Design the sea-side end of a spring-loaded oil compensator; two a year. The tube it closes has a 230 mm bore and 250 mm outside diameter, and its end face is the datum. Four M12 tie rods stand on a radius of 143 mm, the first at 65°.

A spring, 204 mm outside and 180 inside, pushes with up to 1,080 N on a face 25 mm inside the tube. Four titanium guide bars of 20 mm are fixed to that face on a radius of 75 mm, in line with the tie rods. An M16 nut with a 34.5 mm flange travels through the centre with the piston. For assembly, two M12 rods pass through on a radius of 45 mm, at 65° and 245°. The spring's room must flood, vent and be rinsed freely. It works in sea water to 2,000 m.

This end has sea water on both sides, so it needs location and openings but no seal. I turn it from titanium grade 2, to which the guide bars can be welded.

A plain spigot of 229.7 mm centres it in the tube and gives the spring its face, 25 mm in. The flange is 320 × 35 mm and takes the tie rods in 13.5 mm holes.

The centre bore is 44 mm, which leaves the travelling nut nearly 5 mm all round. Four 25 mm holes on a radius of 68 mm lie midway between the bars. They reach out to 80.5 mm, so the spring, whose inside radius is 90, never covers them. Together with the bore they open about 3,500 mm² and let a rinsing hose in. Two more 13.5 mm holes pass the assembly rods that draw up the spring on the bench.

CAD program (build123d, mm):

```python
"""Compensator cover. The sea's end: 3500 mm2 of openings flood and vent the spring's room, and let a hose in to rinse it."""

from math import cos, radians, sin, tan
from build123d import *

COMP_BORE = 230
COMP_PLATE = 320
COMP_FLANGE = 35
COMP_SPIGOT = 25
TIE_R = 143
TIE_AT = 65
COVER_BORE, COVER_FLOOD, COVER_FLOOD_R, JACK_R = 44, 25, 68, 45
CLEAR = {2.5: 2.9, 3: 3.4, 4: 4.5, 5: 5.5, 6: 6.6, 8: 9, 10: 11, 12: 13.5, 16: 17.5, 20: 22}
HIGH = (Align.CENTER, Align.CENTER, Align.MAX)


def polar(r, angle):
    return r * cos(radians(angle)), r * sin(radians(angle))


def circle_of(r, count, start=0):
    return [polar(r, start + k * 360 / count) for k in range(count)]


def top(z):
    return Plane.XY.offset(z)


def holes(plane, points, d, depth, point=False):
    """Holes from a face into the piece being built; a blind one ends in the drill's point."""
    with Locations(plane), Locations(*points):
        Cylinder(d / 2, depth, align=HIGH, mode=Mode.SUBTRACT)
        if point:
            with Locations((0, 0, -depth)):
                Cone(0, d / 2, d / 2 / tan(radians(59)), align=HIGH, mode=Mode.SUBTRACT)


def spin(profile):
    """Revolves (radius, z) corners about z, into the piece being built."""
    with BuildSketch(Plane.XZ) as section:
        Polygon(*profile, align=None)
    revolve(section.sketch, Axis.Z)


COMP_SEAL_R = COMP_BORE / 2 - 0.15
COMP_RIM = [(COMP_PLATE / 2 - 1, -COMP_FLANGE), (COMP_PLATE / 2, 1 - COMP_FLANGE), (COMP_PLATE / 2, -1), (COMP_PLATE / 2 - 1, 0), (COMP_SEAL_R, 0)]
COMP_LEAD_IN = [(COMP_SEAL_R, COMP_SPIGOT - 2), (COMP_SEAL_R - 1, COMP_SPIGOT)]
COMPENSATOR_COVER = [(COVER_BORE / 2, -COMP_FLANGE), *COMP_RIM, *COMP_LEAD_IN, (COVER_BORE / 2, COMP_SPIGOT)]
JACK_RODS = circle_of(JACK_R, 2, TIE_AT)

with BuildPart() as part:
    spin(COMPENSATOR_COVER)
    holes(top(0), circle_of(TIE_R, 4, TIE_AT), CLEAR[12], COMP_FLANGE)
    holes(top(COMP_SPIGOT), circle_of(COVER_FLOOD_R, 4, TIE_AT + 45), COVER_FLOOD, COMP_FLANGE + COMP_SPIGOT)
    holes(top(COMP_SPIGOT), JACK_RODS, CLEAR[12], COMP_FLANGE + COMP_SPIGOT)

result = part.part
```
